- Closes the top of a welded floor pedestal and carries a robot arm. The pedestal's wall is a steel drum, Ø390 outside and 6 mm thick.
- Datum: the drum's axis.
- The arm's foot is 200 mm square and 12 mm thick, with Ø11 holes for M10 screws at (±85, ±85). Two Ø8 dowels at (0, ±88) locate it and must stay in the pedestal when the arm is lifted off.
- From inside the drum, a hand with a key must reach eight M8 screws on a Ø55 circle and a plug at the centre, all within a Ø78 hollow in the foot.
- A Ø6.6 drain in the foot, 59 mm from the axis, must stay open.
- Loads: 46 kg, 465 N m of tilt, 395 N m of twist.
- Dusty workshop with splashes; 400 a year.

The part is a flat ring that has to be welded to a steel drum, so it is laser cut from S235 plate and painted with the pedestal.

It is 15 mm thick, which gives the M10 threads one and a half diameters. Tilt pulls two screws at a time: 465 / (2 × 0.17) = 1.4 kN each, little for an M10. The outside matches the drum at Ø390.

The opening is Ø150. It lets a hand through to the screws and clears the drain, whose edge lies 62 mm from the axis. It still leaves 88 − 4 − 75 = 9 mm of steel inside each dowel.

The dowel holes are reamed to 7.97 mm, so that the dowels are a press fit here and stay behind with the pedestal. Welding pulls a plate out of true, so threads and dowel holes are cut afterwards, in a jig.

The part in build123d (millimetres):

```python
"""Pedestal top."""

from collections import namedtuple
from build123d import *

PITCH = {2: 0.4, 2.5: 0.45, 3: 0.5, 4: 0.7, 5: 0.8, 6: 1, 8: 1.25, 10: 1.5, 12: 1.5}  # coarse, but for M12 x 1.5
LEAD_IN = 0.5
DOWN = (Align.CENTER, Align.CENTER, Align.MAX)
WAYS = {"+X": (1, 0, 0), "-X": (-1, 0, 0), "+Y": (0, 1, 0), "-Y": (0, -1, 0), "+Z": (0, 0, 1), "-Z": (0, 0, -1)}
Holes = namedtuple("Holes", "kind way at spots d depth")


def grid(us, vs):
    return [(u, v) for u in us for v in vs]


def point(way, at, spot):
    u, v = spot
    return {"X": (at, u, v), "Y": (u, at, v), "Z": (u, v, at)}[way[1]]


def on(way, at, spot=(0, 0), x=None):
    """A place on a face, with z along the way that the face looks."""
    return Location(Plane(point(way, at, spot), x_dir=WAYS[x or ("+Y" if way[1] == "X" else "+X")], z_dir=WAYS[way]))


def pilot_depth(holes):
    return holes.depth + 3 * PITCH[holes.d]


def cut_holes(*patterns):
    for h in patterns:
        with Locations(*[on(h.way, h.at, spot) for spot in h.spots]):
            Cylinder(h.d / 2, h.depth, align=DOWN, mode=Mode.SUBTRACT)
            if h.kind == "tap":
                Cylinder((h.d - PITCH[h.d]) / 2, pilot_depth(h), align=DOWN, mode=Mode.SUBTRACT)
            if h.kind == "seat":
                Cone(h.d / 2 - LEAD_IN, h.d / 2 + LEAD_IN, 2 * LEAD_IN, align=DOWN, mode=Mode.SUBTRACT)


def sleeve(outer, inner, zs):
    with BuildPart() as part:
        with BuildSketch(Plane.XY.offset(zs[0])):
            Circle(outer / 2)
            Circle(inner / 2, mode=Mode.SUBTRACT)
        extrude(amount=zs[1] - zs[0])
    return part.part


PLATE_T = 15
DRUM_D = 390
TOP_OPENING_D = 150  # under the plug and the eight M8 screws in the foot's hollow
DOWEL_PRESS = 0.03
FOOT_SPOTS, FOOT_DOWELS = grid((-85, 85), (-85, 85)), [(0, -88), (0, 88)]
TOP_HOLES = {
    "foot": Holes("tap through", "+Z", PLATE_T, FOOT_SPOTS, 10, PLATE_T),
    "dowels": Holes("ream", "+Z", PLATE_T, FOOT_DOWELS, 8 - DOWEL_PRESS, PLATE_T),
}

with BuildPart() as part:
    add(sleeve(DRUM_D, TOP_OPENING_D, (0, PLATE_T)))
    cut_holes(*TOP_HOLES.values())

result = part.part
```
